- Anchors a removable motor bracket in the foam hump of a small airplane. 3,000 a year.
- Datum: centreline, at the bracket's front edge, on the bracket's underside. y aft.
- The bracket is 26 mm wide and lies on top of the part.
- Two M3 screws come down at y 6, 7.5 mm each side of the centreline. Their nuts are pressed in from below, each through a 2 mm plywood pad glued under the part, with barrels 4.2 mm across and 3.8 mm long.
- The hump's foam starts at y 19. It is about 49 mm wide there and 40 mm at y 67. Ahead of it is open space under a hatch.
- The bracket slides in a channel 26.4 mm wide in that foam.
- Loads: up to 10 N of thrust, 16.5 mm above the datum, and 0.10 N m of motor torque about the y axis.

The screws have to be reached through the hatch while the thrust goes into foam. So the plate has two parts: a tongue 26 mm wide that stands out ahead of the hump with both screw holes, and a 32 mm wide part bedded in it, 47 mm long.

The bedded underside has 1,500 mm², so 10 N of thrust shears the glue by less than 0.01 MPa. Being wider than the bracket's channel, the plate keeps nearly 3 mm along each edge with foam above it as well as below. Those edges take the motor's torque, about 3.5 N a side, and keep the plate from lifting.

At its rear the hump still has about 4 mm of foam beside it. I laser-cut it from 2 mm plywood. The holes are 4.5 mm for the nuts' barrels.

CAD program (FreeCAD, mm):

```python
"""Motor plate. y runs from the airplane's nose and z from the plate's underside: the brief's datum is at y 297, z 2."""

import math
import FreeCAD as App
import Part
from FreeCAD import Vector

PLY = 2.0
HUMP_FACE = (311, 124)
HUMP_LEAN = 17
TEE_HOLE = 4.5
BRACKET_W = 26
BRACKET_FRONT = 297
BRACKET_Z = 140.5
BRACKET_SCREW = (7.5, 303)
MOTOR_PLATE_END, MOTOR_PLATE_HALF = 364, 16


def cos(degrees):
    return math.cos(math.radians(degrees))


def tan(degrees):
    return math.tan(math.radians(degrees))


def hump_face(z, off=0.0):
    return HUMP_FACE[0] + (z - HUMP_FACE[1]) * tan(HUMP_LEAN) + off / cos(HUMP_LEAN), z


def rounded_box(width, front, end, radius):
    box = Part.makeBox(width, end - front, PLY, Vector(-width / 2, front, 0))
    uprights = [e for e in box.Edges if e.BoundBox.ZLength > PLY / 2]
    return box.makeFillet(radius, uprights)


step = hump_face(BRACKET_Z)[0] + 1
plate = rounded_box(BRACKET_W, BRACKET_FRONT, step + 4, 2)
plate = plate.fuse(rounded_box(2 * MOTOR_PLATE_HALF, step, MOTOR_PLATE_END, 2)).removeSplitter()
for x in (-BRACKET_SCREW[0], BRACKET_SCREW[0]):
    plate = plate.cut(Part.makeCylinder(TEE_HOLE / 2, PLY + 2, Vector(x, BRACKET_SCREW[1], -1)))

result = plate
Part.show(result)
```
